- Carries a welding wire spool's holder on a robot's turret, which swivels at up to 260°/s.
- Datum: swivel axis (x forward, y left) and the turret's deck.
- Deck: two M10 threads at (−168, 122) and (−132, 142).
- The holder is an upright 8 mm plate whose inner face lies at y = 214, with two M8 threads at x −208, 46 mm up, and x −184, 68 mm up.
- Full spool and holder weigh 220 N and act at x −246, y 286. Allow twice that for jolts.
- Spatter and dust. 3,000 a year.

The job is to join a level face to an upright one. A single bent angle does that with no weld, so I cut it by laser from 6 mm S235, bend it once with an 8 mm inner radius, and powder coat it.

The outer face of the web lies at y = 214, flat against the holder. The foot runs back to the deck bolts, and both legs taper away from a 119 mm wide bend to save weight.

The foot is worst loaded along the line of its two bolts, 181 mm from the load. About 63 mm of width remains there beside the holes: 220 × 181 / (63 × 6²/6) = 105 MPa, or 210 MPa with jolts, just below yield. Plate of 5 mm would pass 300 MPa there and bend.

Holes are 11 mm for the M10 and 9 mm for the M8, enough play to take up the error of the bend.

CAD program (OpenSCAD, mm):

```openscad
// Spool bracket. x and z are the brief's; y = 0 is the outer face of the web, which lies at the brief's y = 214.

$fn = 96;
eps = 0.01;

CLEAR_8 = 9;
CLEAR_10 = 11;

TURRET_DECK = 240;
SPOOL_BRACKET_BOLTS = [[-168, 122], [-132, 142]];
SPOOL_ARM_Y = 214;
SPOOL_ARM_BOLTS = [[-208, 286], [-184, 308]];

t = 6;
r = 8;
knee = r + t;
x0 = -235;
x1 = -116;

// corners (u, v, fillet radius), from one end of the bend to the other
foot = [[x0, -50, 8], [-184, -112, 10], [x1, -86, 10]];
web = [[x0, 55, 10], [-204, 85, 15], [-170, 85, 15], [x1, 36, 10]];

function unit(v) = v / norm(v);

function arc(centre, radius, start, sweep) =
    let (n = max(1, ceil($fn * abs(sweep) / 360)))
    [for (i = [0 : n]) centre + radius * [cos(start + sweep * i / n), sin(start + sweep * i / n)]];

// The points of one corner c between its neighbours.
function rounded(before, c, after) =
    let (
        p = [c[0], c[1]],
        a = unit(p - [before[0], before[1]]),
        b = unit([after[0], after[1]] - p),
        turn = sign(a[0] * b[1] - a[1] * b[0]),
        centre = p + turn * c[2] * [-a[1] - b[1], a[0] + b[0]] / (1 + a * b)
    )
    c[2] == 0 ? [p] : arc(centre, c[2], atan2(a[1], a[0]) - turn * 90, turn * acos(a * b));

// The outline through corners (u, v, fillet radius).
module cornered(corners) {
    n = len(corners);
    polygon([
        for (k = [0 : n - 1])
            each rounded(corners[(k + n - 1) % n], corners[k], corners[(k + 1) % n])
    ]);
}

module foot_plate() {
    linear_extrude(t)
        difference() {
            cornered(concat([[x0, -knee, 0]], foot, [[x1, -knee, 0]]));
            for (p = SPOOL_BRACKET_BOLTS)
                translate([p[0], p[1] - SPOOL_ARM_Y])
                    circle(d = CLEAR_10);
        }
}

module web_plate() {
    rotate([90, 0, 0])
        linear_extrude(t)
            difference() {
                cornered(concat([[x0, knee, 0]], web, [[x1, knee, 0]]));
                for (p = SPOOL_ARM_BOLTS)
                    translate([p[0], p[1] - TURRET_DECK])
                        circle(d = CLEAR_8);
            }
}

// The quarter bend, reaching slightly into both plates.
module bend() {
    translate([x0, 0, 0])
        rotate([90, 0, 90])
            linear_extrude(x1 - x0)
                polygon(concat(
                    [[-knee - eps, 0]],
                    arc([-knee, knee], knee, 270, 90),
                    [[0, knee + eps], [-t, knee + eps]],
                    arc([-knee, knee], r, 360, -90),
                    [[-knee - eps, t]]
                ));
}

// The foot lies on z = 0 toward -y, the web stands behind y = 0.
union() {
    foot_plate();
    bend();
    web_plate();
}
```
